The lower end of a jack's handle sits in a socket, where it can twist to work the release valve. We need the end piece, 4,000 a year. Distances are along the handle from its pivot.

- The socket is 32.5 mm in bore, from 31 to 89 mm.
- The handle's tube, 32 mm outside and 26 inside, starts at 62 mm.
- An M10 bolt enters from the side at 45 mm, its tip 13.7 mm from the centreline. It must keep the handle in but let it turn.
- The valve's drive is a 12 mm square from 34 to 52 mm, pointed up to 60 mm. It enters from below as the handle is pushed in, perhaps off centre.
- A 30 mm collar at 34 mm rises 1 mm per turn of opening and should stop on your piece after one turn.

Twist is 8 Nm. Pumping bends the joint to the tube with about 190 Nm.

The piece plugs into the tube and is welded there, so it is S355, turned from bar. Its body is 32 mm like the tube and slides in the socket. A 25.7 mm spigot enters the tube by 15 mm, and a cone beside it makes the weld groove, to be dressed flush.

At the spigot's root, with its 19 mm bore, 190 Nm gives about 163 MPa.

The bolt's tip runs in a groove 10.5 mm wide and 25 mm across. That leaves 1.2 mm under the tip, so the handle turns freely but cannot pull out.

A 12.5 mm square is broached through the lower end, with 0.25 mm of play on each side of the drive. A countersink 20.5 mm wide guides the pointed drive in. Above the square the bore opens to 19 mm, wider than the square's corners, so the broach has a short cut.

The lower face lies at 35 mm when the groove's lower side, at 40 mm, bears on the bolt, so the rising collar stops hard there after one turn. With 0.5 mm of play below the bolt as well, the collar would lift the handle further and stop only after about one and a half turns, half a turn late. All the play is therefore above the bolt, where the groove ends at 50.5 mm. The handle can sink by that 0.5 mm; the collar then meets it after half a turn and lifts it back before it stops.

The model, in OpenSCAD:

```openscad
// Handle foot. z = 0 is its lower face, 35 mm along the handle from the pivot; z runs up the handle.

$fn = 96;

SQUARE = 12;
KEEPER_Z = 45;
FOOT_Z = 35;
TUBE_D = 32;
TUBE_T = 3;
TUBE_Z = [62, 595];

FOOT_L = TUBE_Z[0] - FOOT_Z + 15;
FOOT_SINK = 4;
FOOT_SQUARE = 22;

tube_r = TUBE_D / 2;
spigot_r = (TUBE_D - 2 * TUBE_T - 0.3) / 2;
groove_r = (TUBE_D - 7) / 2;
groove_z = KEEPER_Z - FOOT_Z - 5;  // bears on the M10 bolt, so that the collar stops after one turn
shoulder_z = TUBE_Z[0] - FOOT_Z;
sink_r = (SQUARE + 0.5) / 2 + FOOT_SINK;

eps = 0.01;

// A round piece from z = 0 up, with a chamfer at each end.
module foot() {
    rotate_extrude()
        polygon([
            [0, 0],
            [tube_r - 1, 0],
            [tube_r, 1],
            [tube_r, groove_z],
            [groove_r, groove_z],
            [groove_r, groove_z + 10.5],
            [tube_r, groove_z + 10.5],
            [tube_r, shoulder_z - 2],
            [spigot_r, shoulder_z],
            [spigot_r, FOOT_L - 1],
            [spigot_r - 1, FOOT_L],
            [0, FOOT_L],
        ]);
}

// Square hole, wider round bore above it, and a 45 degree sink at the bottom
module square_hole() {
    translate([0, 0, -eps])
        linear_extrude(FOOT_L + 2 * eps)
            square(SQUARE + 0.5, center = true);
}

module bore() {
    translate([0, 0, FOOT_SQUARE])
        cylinder(d = 19, h = FOOT_L - FOOT_SQUARE + eps);
}

module sink() {
    translate([0, 0, -eps])
        cylinder(r1 = sink_r + eps, r2 = 0, h = sink_r + eps);
}

difference() {
    foot();
    square_hole();
    bore();
    sink();
}
```
